- Pivot of a small surgical jaw, which swings 38° on it.
- The moving jaw's heel is 3.1 mm wide, with a 1.56 mm hole.
- The heel sits between two cheeks whose inner faces are 3.2 mm apart. The cheeks' outside is a cylinder 5.6 mm across; the pivot crosses it 0.35 mm below its axis.
- The cheeks' holes are made to suit the pin.
- The cheeks must not be squeezed onto the heel, and nothing may stand out beyond the cylinder, which passes down a cannula.
- Load: 500 N across the pin, shared by both cheeks.
- The pin goes in last, from one side, and must never come out in the patient. Steam at 134 °C.
- 1,500 a year.

A plain pin riveted at both ends could pull the cheeks together and jam the jaw. This one has a shoulder. The 1.5 mm journal runs through the near cheek and the heel, and stops against the far cheek's inner face. Only a 1.2 mm spigot goes on through that cheek, and only its end is upset.

Both ends are 90° cones, 2.4 and 2.1 mm across, sunk in the cheeks. They are dressed to the 5.6 mm cylinder, so nothing stands out.

The spigot is the weakest section: 250 N on 1.13 mm² is about 220 MPa of shear. Soft 304 would yield. Hard-drawn wire, with a yield of 650 MPa or more, carries it and can still be riveted.

The pin is turned from that wire. In the heel it has 0.06 mm of play.

The part in CadQuery (millimetres):

```python
"""Jaw pin."""

import cadquery as cq

JAW_D = 5.6
JAW_PIVOT = (11, -0.35)
JAW_PIN_D, JAW_PIN_HEAD_D = 1.5, 2.4  # a shoulder rivet of hard-drawn wire, sunk and dressed flush
SPIGOT_D = 1.2
SPIGOT_HEAD_D = 2.1
SEAT_W = 3.2


def rivet(play=0):
    """Journal, shoulder and spigot across the lower jaw, with a 90 degree cone at each end."""
    journal, spigot, end = (JAW_PIN_D + play) / 2, (SPIGOT_D + play) / 2, JAW_D / 2
    return (
        cq.Workplane("XZ")
        .polyline([
            (0, -end),
            (SPIGOT_HEAD_D / 2, -end),
            (spigot, SPIGOT_HEAD_D / 2 - spigot - end),
            (spigot, -SEAT_W / 2),
            (journal, -SEAT_W / 2),
            (journal, end + journal - JAW_PIN_HEAD_D / 2),
            (JAW_PIN_HEAD_D / 2, end),
            (0, end),
        ])
        .close()
        .revolve(360, (0, 0, 0), (0, 1, 0))
    )


jaw = (
    cq.Workplane("YZ", origin=(0, -JAW_PIVOT[1], 0))
    .circle(JAW_D / 2)
    .extrude(JAW_D / 2, both=True)
)
pin = rivet().intersect(jaw)

result = pin
```
